Each tooth of a twelve-tooth motor stator needs its coil held off the iron at both ends of the stack, so 720,000 of these are used a year. Measured from the motor's axis, the tooth is 4.6 mm wide from 16.1 to 24.4 mm radius. Its shoe is 5.9 mm wide from 15.25 mm, and a 1.5 mm hole lies at 25.35 mm. Paper liners stand 2 mm out of the stack beside the tooth. The coil, of 0.6 mm wire, builds up 3.25 mm at its outer end and 1.65 mm at its inner. At one end of the stack the part also holds two 0.8 mm terminal pins with knurled shanks, 6.1 mm apart at 25.4 mm radius, and carries a flat ring board above the coil. It sees winding tension, soldering and class F heat.

Flame-rated PET with 30% glass stays stiff under winding tension, insulates and is rated to class F's 155 C over the years. Flame-rated PBT moulds more easily, but is good for only about 140 C, 15 C short. At 720,000 a year the part is injection moulded, parted at the face that lies on the stack, and one shape serves both ends. PET has to be dried well before it is moulded, or it turns brittle, and the mould is kept at about 110 C so that it crystallises fully.

The saddle is 2.5 mm high, above the paper's 2 mm, with 0.6 mm rounded corners for the wire. Cheeks of 4.6 mm inside and 6.2 mm outside each stand about 0.45 mm above the coil, and the board rests on the outer one.

A tapered peg enters the stack's hole, and two skirts, 1.8 mm long, straddle the shoe with 0.05 mm a side, so the part cannot turn while the tooth is wound.

At the foot of the outer cheek a block 2 mm thick takes the pins in holes 2.6 mm deep and 0.005 mm under size. The knurl on their shanks holds them, as a moulded hole varies by more than 0.005 mm. A 1 mm slot lets the first wire out from under the coil, and 2.3 mm gaps in the cheek leave room to wrap the wire ends round the pins.

The model, in CadQuery:

```python
"""End insulator, moulded in flame-rated PET with 30% glass for class F."""

import cadquery as cq

TOOTH_W = 4.6
SHOE_W = 5.9
SLOT_FROM = 16.1
SLOT_TO = 24.4
PEG_AT = 25.35
SADDLE_H, SADDLE_R, SKIRT_L, PEG_D, PEG_L = 2.5, 0.6, 1.8, 1.4, 1.8
INNER_CHEEK, OUTER_CHEEK, PIN_BLOCK = (0.85, 7.9, 4.6), (1, 11.8, 6.2), (2, 8.4, 4.6)  # thick, wide, high
WIRE_SLOT = 1
WRAP_ROOM = 2.3
TERMINAL_D = 0.8
TERMINAL_PITCH = 6.1
TERMINAL_IN = 2.6
TERMINAL_FIT = 0.005
TERMINALS = [(SLOT_TO + PIN_BLOCK[0] / 2, side * TERMINAL_PITCH / 2) for side in (-1, 1)]  # a coil's start and finish
CHEEKS = [(SLOT_FROM - INNER_CHEEK[0], INNER_CHEEK), (SLOT_TO, OUTER_CHEEK), (SLOT_TO, PIN_BLOCK)]  # where each begins
SKIRT_W = (INNER_CHEEK[1] - SHOE_W) / 2 - 0.05


def cheek(x, size):
    thick, wide, high = size
    return cq.Workplane("XY").moveTo(x + thick / 2, 0).rect(thick, wide).extrude(high, taper=0.6)


def make_end_insulator():
    """The coil turns over its saddle, between two cheeks. A peg stands in the stack, and two skirts straddle the shoe.

    At one end of the stack it also carries the coil's terminal pins, and the board lies on its outer cheek.
    """
    insulator = (
        cq.Workplane("YZ", origin=(SLOT_FROM - 0.5, 0, 0))
        .moveTo(0, SADDLE_H / 2)
        .rect(TOOTH_W, SADDLE_H)
        .extrude(SLOT_TO - SLOT_FROM + 1)
        .edges("|X and >Z")
        .fillet(SADDLE_R)
    )
    for x, size in CHEEKS:
        insulator = insulator.union(cheek(x, size))

    wire_slot = (  # the start of the wire leaves from under the coil
        cq.Workplane("XY", origin=(0, 0, SADDLE_H))
        .moveTo(SLOT_TO + PIN_BLOCK[0] / 2, 0)
        .rect(PIN_BLOCK[0] + 1, WIRE_SLOT)
        .extrude(OUTER_CHEEK[2], taper=-0.6)
    )
    wrap_room = (  # room to wrap the wire round each pin
        cq.Workplane("XY", origin=(0, 0, PIN_BLOCK[2]))
        .pushPoints(TERMINALS)
        .rect(PIN_BLOCK[0] + 1, WRAP_ROOM)
        .extrude(OUTER_CHEEK[2], taper=-0.6)
    )
    terminals = (
        cq.Workplane("XY", origin=(0, 0, PIN_BLOCK[2]))
        .pushPoints(TERMINALS)
        .circle((TERMINAL_D - TERMINAL_FIT) / 2)
        .extrude(-TERMINAL_IN)
    )
    insulator = insulator.cut(wire_slot).cut(wrap_room).cut(terminals)

    skirts = (
        cq.Workplane("XY")
        .pushPoints([(SLOT_FROM - INNER_CHEEK[0] / 2, side * (INNER_CHEEK[1] - SKIRT_W) / 2) for side in (-1, 1)])
        .rect(INNER_CHEEK[0], SKIRT_W)
        .extrude(-SKIRT_L, taper=2)
    )
    peg = cq.Solid.makeCone(PEG_D / 2 - 0.1, PEG_D / 2, PEG_L, pnt=cq.Vector(PEG_AT, 0, -PEG_L))
    return insulator.union(skirts).union(cq.Workplane(obj=peg))


result = make_end_insulator()
```
